Outer cover over the left drive wheel of a floor robot; 1,000 a year. Datum: wheel axle (100 mm above the floor), robot's centre plane, floor.

- The tyre is 200 mm in diameter, and its outer face is 258 from the centre plane.
- A steel sheet with its outer face at 294 carries the cover. It has 4.5 mm holes 58 ahead of the axle at 180 high, and 5 behind at 100 high. Screws come from inside.
- A fender meets it 84 ahead of the axle. There its face runs from 93 to 258 high and leans in, from 329 out at the foot to 322 at the top. This includes a dip of 1.4 over its last 12 before the seam.
- Above 187 high, it meets the robot's body cover, whose face lies about 295 out there.
- Nothing may stand out beyond 350.
- Trolleys and shoes brush it; floor agent splashes it.
- Styling wants a round cap shown on the wheel's axis.

This is a shallow shell that gets brushed and must match its neighbour's face, so it is injection-moulded ABS with a 3.5 mm wall, drawn straight outward.

The sides slope by 14 degrees, so they leave the mould freely, and a 10 mm radius rounds them into the face. That leaves nothing for a trolley to catch on the sides. The front edge could still catch one: the fender dips 1.4 mm toward the seam, and beside it a level face would end in a square edge that stands 1.4 mm proud and faces forward. So this face dips too, by 1.4 mm over the 12 mm next to the seam, which leaves 2.1 mm of wall. The face lies about 329 mm out at the axle.

Two bosses reach in to the steel sheet at 294, cored to 3.4 mm for thread-forming screws, so no screw shows outside. Below 187 mm the inner edge stops at 283, 25 mm clear of the tyre. Above that it follows the body's curve, 1 mm outside it. The front edge stands 0.4 mm behind the seam line. It is up to 46 mm deep and would drag in the mould if it ran parallel to the draw, so it leans by 1 degree and ends 0.8 mm further back at the body.

The cap is only a groove, 92 mm across and about 2 mm deep. It saves a separate part, but leaves as little as 1.3 mm of wall beneath.

CAD program (build123d, mm):

```python
"""Wheel cover left. Origin: on the floor, under the wheel axle, in the robot's centre plane. The front is toward -y, and the cover faces +x."""

import math
from functools import cache
from build123d import *

SEAM_DRAFT = 0.02  # slope of the body's front and back at their seam; its side, which is used here, has none
GAP = 1.2  # seams
SHUT_OFF = math.tan(math.radians(5))  # an edge along which the mould's halves close on each other leans so
EDGE_DRAFT = math.tan(math.radians(1))  # the front edge leans so, to leave the mould
WAIST = -165  # y of the body's widest line
BODY = ((100, 308, -586, 212, 2.1, 4.5, 2.7),  # z, half width, front, rear, fullness of the nose, the cheeks and the back
        (420, 283, -571, 232, 2.2, 3.45, 2.7),
        (740, 243, -499, 198, 2.55, 2.55, 2.35),
        (1060, 210, -335, 120, 2.15, 2.15, 2.25))
CHIN_Z = 112
SKIRT_Z = 190
FENDER_FACE = ((-470, 290), (-330, 321), (-130, 330), (80, 329))  # y, x
FENDER_LEAN, FENDER_WALL, FENDER_SEAM, FENDER_ROOT = 0.04, 3.5, -84, 283
SEAM_BEVEL = (12, 1.4)  # the face dips toward the seam, as the fender's does: width, depth
FENDER_TOP = ((41, 36, 58), (75, 110, 58), (-152, 321, 85))  # corners (y, z, radius), from the wheel forward
ARCH = ((-24, 36), (-203, 206), (-420, 194))
WHEEL_COVER = (*FENDER_TOP, (-300, FENDER_TOP[-1][1], 25), (-300, ARCH[1][1], 25), (*ARCH[1], 40), (*ARCH[0], 45))
CAP_D = 92
WHEEL_D = 200
SILL_X = 294
WHEEL_COVER_SCREWS = ((-58, 180), (5, 100))
TAPPING_PILOT, BOSS_D = 3.4, 9  # for 4.2 thread-forming screws
FRONT, BACK, SIDE = (165, 375), (-12, 192), (-80, 70)  # bearings from +x


@cache
def through(table, u):
    """The other columns of a table at u, on the curve through its rows, which runs on straight past the ends."""
    curve = lambda u: [sum(r[c] * math.prod((u - o[0]) / (r[0] - o[0]) for o in table if o is not r) for r in table) for c in range(1, len(table[0]))]
    end = min(max(u, table[0][0]), table[-1][0])
    return [v + (w - v) * (u - end) for v, w in zip(curve(end), curve(end + 1))] if u != end else curve(u)


def level(line, y):
    return through(line, y)[0]


def steps(a, b, count):
    return [a + (b - a) * k / count for k in range(count + 1)]


def bare(angle, z):
    """x and y of the body's surface at a bearing and height."""
    half, front, rear, p, q, n = through(BODY, max(z, 40))
    c, s, r = math.cos(angle), math.sin(angle), 1.0
    p, q, depth = (n, n, rear - WAIST) if s > 0 else (p, q, WAIST - front)
    for _ in range(8):
        a, b = abs(r * c) ** p, abs(r * s) ** q
        r -= r * (a + b - 1) / (p * a + q * b)
    return half * r * c, WAIST + depth * r * s


def skin(angle, z, inset=0.0):
    (x, y), (x0, y0), (x1, y1), (xu, yu) = bare(angle, z), bare(angle - 0.002, z), bare(angle + 0.002, z), bare(angle, z + 1)
    nx, ny = (v / math.hypot(y1 - y0, x1 - x0) for v in (y1 - y0, x0 - x1))
    inset *= math.hypot(1, (xu - x) * nx + (yu - y) * ny)
    return x - inset * nx, y - inset * ny, z


def curve(points, ways=None):
    return Edge.make_spline([Vector(*p) for p in points], ways, parameters=list(range(len(points))), scale=False)


def loop(points, parts=2):
    """A smooth closed curve through points, as so many edges."""
    count, points = len(points) // parts, [Vector(*p) for p in points]
    at = lambda k: points[k % len(points)]
    way = lambda k: (at(k + 1) - at(k - 1)) * (2 / 3) - (at(k + 2) - at(k - 2)) / 12
    return [curve([at(k + i) for i in range(count + 1)], [way(k), way(k + count)]) for k in range(0, len(points), count)]


def stack(rings):
    """A solid ruled from ring to ring; the first and the last are flat."""
    faces = [Face.make_surface_from_curves(a, b) for low, high in zip(rings, rings[1:]) for a, b in zip(low, high)]
    return Solid(Shell([*faces, Face(Wire(rings[0])), Face(Wire(rings[-1]))])).fix()


def ring(height, inset=0.0, lift=0.0, span=None, shift=(0, 0, 0), draft=0.0):
    """A curve round the body, at a height or along a line of the side view: all round, or over a span of bearings and straight back."""
    points = []
    for angle in steps(*span, 26) if span else steps(0, 360, 40)[:-1]:
        z = 500 if isinstance(height, tuple) else height
        for _ in range(8 * isinstance(height, tuple)):
            z = level(height, round(bare(math.radians(angle), z)[1] - inset * math.sin(math.radians(angle)), 2)) + lift
        x, y, z = skin(math.radians(angle), z, inset)
        points.append(Vector(x - math.copysign(1, x) * draft * (y - WAIST) * math.exp(-abs(y - WAIST) / 60), y, z) + shift)
    return [curve(points), Edge.make_line(points[-1], points[0])] if span else loop(points)


@cache
def hull(inset, span):
    """The body over a span of bearings, smaller all round by inset."""
    return Solid.make_loft([Wire(ring(z, inset, span=span, draft={FRONT: -SEAM_DRAFT, BACK: SEAM_DRAFT, SIDE: 0}[span])) for z in steps(70, 1070, 6)])


def corner(before, at, after):
    """The arc that rounds a corner (u, v, radius), as a function: its point at t, from 0 to 1, with the outline grown by grow."""
    a, b = math.atan2(at[1] - before[1], at[0] - before[0]), math.atan2(after[1] - at[1], after[0] - at[0])
    sweep = (b - a + math.pi) % (2 * math.pi) - math.pi
    radius = at[2] if len(at) > 2 else 0
    back = radius * math.tan(abs(sweep) / 2)
    start = (at[0] - back * math.cos(a), at[1] - back * math.sin(a))
    radius = math.copysign(radius, sweep)
    return lambda t, grow=0.0: (start[0] - radius * math.sin(a) + (radius + grow) * math.sin(a + sweep * t), start[1] + radius * math.cos(a) - (radius + grow) * math.cos(a + sweep * t))


def arcs(corners):
    return [corner(corners[k - 1], c, corners[(k + 1) % len(corners)]) for k, c in enumerate(corners)]


def outline(corners):
    """A face within corners (u, v) or (u, v, radius)."""
    edges, bends = [], arcs(corners)
    for arc, following in zip(bends, bends[1:] + bends[:1]):
        if math.dist(arc(0), arc(1)) > 1e-6:
            edges.append(Edge.make_three_point_arc(arc(0), arc(0.5), arc(1)))
        if math.dist(arc(1), following(0)) > 1e-6:
            edges.append(Edge.make_line(arc(1), following(0)))
    face = Face(Wire(edges))
    return face if face.normal_at().Z > 0 else -face


def slab(place, us, vs, back):
    """A solid with the curved face place(u, v), closed by a flat back where back(point) lies."""
    wires = []
    for v in vs:
        face = [Vector(*place(u, v)) for u in us]
        a, b = Vector(*back(face[0])), Vector(*back(face[-1]))
        wires.append(Wire([curve(face), Edge.make_line(face[-1], b), Edge.make_line(b, a), Edge.make_line(a, face[0])]))
    return Solid.make_loft(wires)


def peg(at, way, d, length, draft=0.0):
    """A round post or hole from a point, wider by its draft as it goes."""
    plane = Plane(at, z_dir=way)
    return Solid.make_cone(d / 2, d / 2 + length * math.tan(math.radians(draft)), length, plane) if draft else Solid.make_cylinder(d / 2, length, plane)


def boss(at, way, length):
    """A boss for a thread-forming screw whose end lies at a point; it is cored down to the wall that it stands on."""
    return peg(at, way, BOSS_D, length, 0.7).cut(peg(Vector(*at) - Vector(*way), way, TAPPING_PILOT, length + 2, -0.5))


def fender_x(y, z):
    return level(FENDER_FACE, y) - FENDER_LEAN * (z - CHIN_Z)


def cheek(inset, sink=lambda y, z: 0):
    """A solid whose outer face is the fenders' crown, sunk by inset and by sink(y, z)."""
    return slab(lambda y, z: (fender_x(y, z) - inset - sink(y, z), y, z), steps(-510, 110, 7), steps(-30, 370, 2), lambda p: (180, p.Y, p.Z))


def drafted(corners, grow, draft):
    """A prism along x whose outline is corners at the fenders' crown, grown by grow, and wider by draft toward the body."""
    rings = []
    for x in (250, 340):
        bends, out = arcs(corners), grow + (322 - x) * math.tan(math.radians(draft))
        rings.append([e for a, b in zip(bends, bends[1:] + bends[:1])
                      for e in (Edge.make_three_point_arc(*[(x, *a(t, out)) for t in (0, 0.5, 1)]), Edge.make_line((x, *a(1, out)), (x, *b(0, out))))])
    return stack(rings)


def pod(corners, inset):
    """A fender's or wheel cover's body: a crowned face with a drafted rim and a round edge."""
    body = (drafted(corners, 1 - 1.03 * inset, 14) & cheek(inset)).solid()
    crown = max(body.faces(), key=lambda f: f.normal_at().X)
    return body.fillet(10 - inset, crown.edges())


@cache
def wheel_cover_form(inset):
    return pod(WHEEL_COVER, inset)


@cache
def inboard():
    """Where the fenders end toward the body."""
    step = lambda x: (x, SKIRT_Z - 3 + SHUT_OFF * abs(x - FENDER_ROOT))
    outside, inside = (Solid.extrude(Plane.XZ.offset(405) * outline([(a, 0), (b, 0), step(b), step(a)]), (0, 605, 0)) for a, b in ((FENDER_ROOT, 400), (0, FENDER_ROOT)))
    return hull(-1.0, SIDE).cut(outside).fuse(inside)


def ahead_of_edge():
    """All that lies ahead of the front edge, which leans back toward the body."""
    edge = lambda x: (x, FENDER_SEAM + GAP / 3 + EDGE_DRAFT * (fender_x(FENDER_SEAM, CHIN_Z) - x))
    return Solid.extrude(outline([(0, -600), (400, -600), edge(400), edge(0)]), (0, 0, 400))


def seam_bevel():
    """What the dip toward the seam takes off the face."""
    width, depth = SEAM_BEVEL
    rows = ((FENDER_SEAM - width / 2, -5), (FENDER_SEAM - width / 2, 1.5 * depth), (FENDER_SEAM + 1.5 * width, -depth / 2))
    return Solid.make_loft([Wire.make_polygon([(fender_x(y, z) - sunk, y, z) for y, sunk in rows]) for z in (60, 320)])


@cache
def make_wheel_cover_left():
    with BuildPart() as cover:
        add(wheel_cover_form(0))
        posts = [boss((SILL_X, y, z), (1, 0, 0), 50) for y, z in WHEEL_COVER_SCREWS]
        add(wheel_cover_form(FENDER_WALL).cut(*posts), mode=Mode.SUBTRACT)
        add(ahead_of_edge(), mode=Mode.SUBTRACT)
        add(seam_bevel(), mode=Mode.SUBTRACT)
        add(inboard().cut(*posts), mode=Mode.SUBTRACT)
        face = Plane((fender_x(0, WHEEL_D / 2), 0, WHEEL_D / 2), z_dir=(1, fender_x(-0.5, 0) - fender_x(0.5, 0), FENDER_LEAN))
        groove = outline([(CAP_D / 2 - 3.5, 2), (CAP_D / 2 + 3.5, 2), (CAP_D / 2 + 0.7, -1.8), (CAP_D / 2 - 0.7, -1.8)])  # round the hub cap
        revolve(face.location * (Plane.XZ * groove), Axis(face.origin, face.z_dir), mode=Mode.SUBTRACT)
    return cover.part


result = make_wheel_cover_left()
```
